Focus must stay the same when microscope objectives are exchanged, so the whole lens column is shifted along its axis at the factory. The piece wanted here supports the column and does the shifting.

- Datum: the front end of an M18 x 0.5 threaded hole, 6.3 mm long, in the objective's body.
- In front, a 26.4 mm bore begins, whose first 3 mm are relieved and do not guide the cells.
- The column's flat rear face stands 4.0 in front of the datum, adjustable by 0.4 each way in steps of 0.01.
- Another part is later seated at the hole's rear end. The two must never touch.
- A tool reaches in from behind, through a 20 mm opening.
- The beam through the middle grows to 10.9 mm.
- The column presses backward with up to 440 N.
- 3,000 a year.

A long threaded ring gives both support and fine movement: with a 0.5 mm pitch, 7 degrees of turn shift the column by 0.01 mm.

Its length of 9.5 mm follows from the places that it has to reach. It stands 4.0 mm out of the hole, past the relief, so the cells stay in the guiding part of the bore. Another 5.5 mm lie in the thread. That leaves 0.8 mm free at the rear, and still 0.4 mm when the ring is turned fully back. Turned fully forward, about 4.7 mm of thread holds, and 440 N shears it at roughly 3 MPa.

The 14 mm bore clears the beam and lines its path, so it is blackened. Two slots, 1.5 mm wide and 1 mm deep, are milled across the rear face for a spanner. The ring is turned from brass, with 0.4 mm chamfers to start the thread.

The model, in build123d:

```python
"""Retaining ring. Its rear face is at z = 0, which lies 5.5 mm behind the brief's datum; z grows toward the front."""

from build123d import *

LEAD_IN = 0.4
RING_D, RING_BORE, RING_L = 18, 14, 9.5  # M18 x 0.5; it moves the stack 0.4 each way to set the parfocal length
SLOT_W = 1.5
SLOT_DEPTH = 1


def section(*corners):
    """The half section of a turned piece, from corners given as (diameter, height)."""
    with BuildSketch(Plane.XZ) as sketch:
        with BuildLine():
            Polyline(*[(d / 2, z) for d, z in corners], close=True)
        make_face()
    return sketch.sketch


def rim(part, d, z):
    """The round edge of diameter d at height z."""
    return [e for e in part.edges().filter_by(GeomType.CIRCLE) if abs(2 * e.radius - d) < 1e-4 and abs(e.arc_center.Z - z) < 1e-4]


with BuildPart() as ring:
    revolve(section((RING_BORE, 0), (RING_D, 0), (RING_D, RING_L), (RING_BORE, RING_L)))
    chamfer(rim(ring, RING_D, 0) + rim(ring, RING_D, RING_L), LEAD_IN)
    with BuildSketch():
        Rectangle(2 * RING_D, SLOT_W)
    extrude(amount=SLOT_DEPTH, mode=Mode.SUBTRACT)

result = ring.part
```
